A motor-driven disc takes 18 x 1.7 mm coins from a heap and pushes them singly along a floor to an exit. Datum: that floor, on the disc's axis, which leans 25°; heights in mm above it.

- Recess radius 44.5. The funnel's throat, radius 43, ends at 10.
- A thrust bearing, 30 across, has its top at 4.
- The shaft is 7.96 up to 10.5 and 7 from 11 to 17. A 3 x 20 cross pin at 5.7 drives the disc clockwise, and backward after jams.
- A sprung ball, 9.5 across, stands 2 out of the floor at radius 27 and turns coins outward.
- At 65 rpm it should pay 6 coins a second, and the last coins must go too.
- Loads: 45 N of coins, 2 N·m at a jam.
- It lifts off by hand. Yearly need: 50,000.

Six coins a second at 65 rpm means six pockets. They sit on a 30 mm radius and are 19 mm at the narrowest. Mouths bevelled to 22.6 mm tip in the last coins, and a wavy crest stirs the heap.

The material is acetal, which slides well on coins, moulded and cored from below. The disc is 88 mm across, so the throat holds its rim down. Its underside runs 2.3 mm above the floor, enough for one coin but not two. Ribs and swept tails reach to 0.5 mm above the floor and push the coin. Between radii 23.3 and 30.6 there are none, which lets the ball pass.

Two short seats, far apart on the shaft, keep the disc square. The cross pin lies in an open slot, 3.8 mm wide, so the disc lifts off. At 2 N·m the pin turns in the slot's play until its two ends bear, each with about 2,000 / 20 = 100 N. Being round, they meet the flat flank almost in a line, and sink in until 100 / 65 = 1.5 mm² carries them at acetal's yield of some 65 MPa. That is a dent about 0.1 mm deep, which the drive can spare.

The model, in FreeCAD:

```python
"""Disc."""

import FreeCAD as App
import Part
from FreeCAD import Vector
from math import cos, radians, sin, tan

WALL, DRAFT, LEAST_DRAFT = 2.5, 1, 0.55
PLAY = 0.2
COIN_D = 18
FLOOR = -10  # of the coin track
DISC_R = 44
DISC_TOP = -0.5
DISC_UNDER = FLOOR + 2.3
DISC_WALL = 1.6
POCKETS = 6
POCKET_R = 30
POCKET_D = COIN_D + 1  # a little wider, so that the smallest coin drops in
MOUTH_D, MOUTH_OUT, MOUTH_H = 22.6, 1.5, 2  # each mouth is bevelled out to the throat, so that the last coins tip in
DOME = [(0, 10.5), (4, 9.7), (8, 6.8), (12, 2.2), (17, DISC_TOP)]
RIDGE, RIDGE_T, RIDGE_ANGLE = [(0, 14), (3, 13.4), (6.5, 11.6), (10, 11), (14, 8), (17.5, DISC_TOP - 1)], 3.4, 75  # a wavy crest stirs the coins
RIB_T, RIB_END, GROOVE_W = 2, FLOOR + 0.5, 7.4  # the groove lets the ribs pass the ball
TAIL = [(31.7, 29), (37.2, 34.5), (42.6, 41.5)]  # radius and degrees behind each pocket
BALL_TRACK = 27
SHAFT_D = 8
SHAFT_TOP = 7
NOSE_Z = 1
SEAT_D = 7
DISC_FIT = 0.1
ROLL_PIN, PIN_SLOT = (3, 20), (3.8, 22.5)  # spring pin ISO 8752, longer than the thrust bearing's bore, which it keeps on; the disc's slot takes it 3.5 across, 20.5 long and 1 off centre
THRUST_D = 30
THRUST_H = 4
THRUST_TOP = FLOOR + THRUST_H
CROSS_Z = THRUST_TOP + PLAY + ROLL_PIN[0] / 2

ORIGIN, UP = Vector(0, 0, 0), Vector(0, 0, 1)


def polar(r, angle):
    return r * cos(radians(angle)), r * sin(radians(angle))


def post(places, d, z0, z1, draft=DRAFT):
    """Round bosses or holes, d across at z0, that narrow by the draft toward z1."""
    h = abs(z1 - z0)
    cone = Part.makeCone(
        d / 2, d / 2 - h * tan(radians(draft)), h, Vector(0, 0, z0), Vector(0, 0, 1 if z1 > z0 else -1)
    )
    return Part.makeCompound([cone.translated(Vector(x, y, 0)) for x, y in places])


def rectangle(length, width, z):
    x, y = length / 2, width / 2
    return Part.makePolygon([Vector(-x, -y, z), Vector(x, -y, z), Vector(x, y, z), Vector(-x, y, z), Vector(-x, -y, z)])


def block(length, width, z0, z1, draft):
    """A centred block, length by width at z0, that narrows by the draft toward z1."""
    less = 2 * abs(z1 - z0) * tan(radians(draft))
    return Part.makeLoft([rectangle(length, width, z0), rectangle(length - less, width - less, z1)], True, True)


def skin(depth, rim, bottom):
    points = [Vector(r, 0, z - depth) for r, z in DOME]
    dome = Part.BSplineCurve()
    dome.interpolate(Points=points, InitialTangent=Vector(1, 0, 0), FinalTangent=Vector(1, 0, 0))
    sides = Part.makePolygon(
        [
            points[-1],
            Vector(rim, 0, DISC_TOP - depth),
            Vector(rim + (0.1 if depth else -0.15), 0, bottom),
            Vector(0, 0, bottom),
            points[0],
        ]
    )
    return Part.Face(Part.Wire([dome.toShape()] + sides.Edges)).revolve(ORIGIN, UP, 360)


pockets, centre, hub_end = [polar(POCKET_R, 360 * k / POCKETS) for k in range(POCKETS)], [(0, 0)], THRUST_TOP + 0.4
outside, inside = skin(0, DISC_R, DISC_UNDER), skin(WALL, DISC_R - DISC_WALL - 0.1, DISC_UNDER)

crest_points = [Vector(x, 0, z) for x, z in [(-r, z) for r, z in RIDGE[:0:-1]] + RIDGE]
crest = Part.BSplineCurve()
crest.interpolate(Points=crest_points)
ridge_face = Part.Face(Part.Wire([crest.toShape(), Part.LineSegment(crest_points[-1], crest_points[0]).toShape()]))
ridge = ridge_face.extrude(Vector(0, -RIDGE_T, 0)).fuse(ridge_face.extrude(Vector(0, RIDGE_T, 0)))
ridge = ridge.common(block(2 * DISC_R, RIDGE_T, DISC_TOP - 1, RIDGE[0][1] + 1, 2 * DRAFT))

mouth = Part.makeLoft(
    [
        Part.Wire(Part.makeCircle(POCKET_D / 2 - 0.1, Vector(POCKET_R, 0, DISC_TOP - MOUTH_H))),
        Part.Wire(Part.makeCircle(MOUTH_D / 2, Vector(POCKET_R + MOUTH_OUT, 0, DISC_TOP))),
    ],
    True,
)

# cored from below round the hub
core = inside.cut(post(centre, SHAFT_D + 4.6, DOME[0][1], hub_end))
# walls round the roll pin, out to the bearing's ring
pin_walls = block(THRUST_D - DISC_WALL, PIN_SLOT[0] + 4, DOME[0][1], hub_end, LEAST_DRAFT).cut(
    block(PIN_SLOT[1] - 0.5, PIN_SLOT[0] - 0.5, DOME[0][1], hub_end, -LEAST_DRAFT)
)
core = core.cut(pin_walls)
for r, end in ((THRUST_D / 2 - DISC_WALL / 2, THRUST_TOP), (TAIL[0][0], DISC_UNDER)):  # one ring stands on the bearing, one ties the tails
    ring = post(centre, 2 * r + DISC_WALL + 0.2, 2, end, LEAST_DRAFT).cut(
        post(centre, 2 * r - DISC_WALL - 0.2, 2, end, -LEAST_DRAFT)
    )
    core = core.cut(ring)

disc = outside.fuse(ridge.rotated(ORIGIN, UP, RIDGE_ANGLE)).cut(core)
disc = disc.fuse(post(pockets, POCKET_D + 2 * RIB_T + 0.5, DISC_TOP - 1, RIB_END))

# the pockets' inner parts reach down as ribs, which turn a loaded coin outward
groove = Part.makeCylinder(DISC_R, DISC_UNDER - FLOOR, Vector(0, 0, FLOOR)).cut(
    Part.makeCylinder(BALL_TRACK - GROOVE_W / 2, DISC_UNDER - FLOOR, Vector(0, 0, FLOOR))
)
disc = disc.cut(groove)

# swept tails push it over the ball's flank and on to the exit
tail_arc = Part.Wire(Part.Arc(*(Vector(*polar(*at), 0) for at in TAIL)).toShape())
tail_r = (RIB_T + 0.15) / 2
tail_end_r = tail_r - (DISC_TOP - 1 - RIB_END) * tan(radians(LEAST_DRAFT))
tail = Part.makeLoft(
    [
        tail_arc.makeOffset2D(tail_r).Wires[0].translated(Vector(0, 0, DISC_TOP - 1)),
        tail_arc.makeOffset2D(tail_end_r).Wires[0].translated(Vector(0, 0, RIB_END)),
    ],
    True,
    True,
)
for k in range(POCKETS):
    disc = disc.fuse(tail.rotated(ORIGIN, UP, 360 * k / POCKETS))

disc = disc.cut(post(pockets, POCKET_D + 0.3, FLOOR, 0))
for k in range(POCKETS):
    disc = disc.cut(mouth.rotated(ORIGIN, UP, 360 * k / POCKETS))

# two short seats, far apart, hold the disc square
disc = disc.cut(Part.makeCylinder((SHAFT_D + DISC_FIT) / 2, NOSE_Z + 0.5 - DISC_UNDER, Vector(0, 0, DISC_UNDER)))
disc = disc.cut(post(centre, SEAT_D + 2 * DISC_FIT, NOSE_Z, SHAFT_TOP + 0.5, LEAST_DRAFT))
disc = disc.cut(
    Part.makeBox(
        PIN_SLOT[1],
        PIN_SLOT[0],
        CROSS_Z + 2.5 - DISC_UNDER,
        Vector(-PIN_SLOT[1] / 2, -PIN_SLOT[0] / 2, DISC_UNDER),
    )
)

result = disc.removeSplitter()
Part.show(result)
```
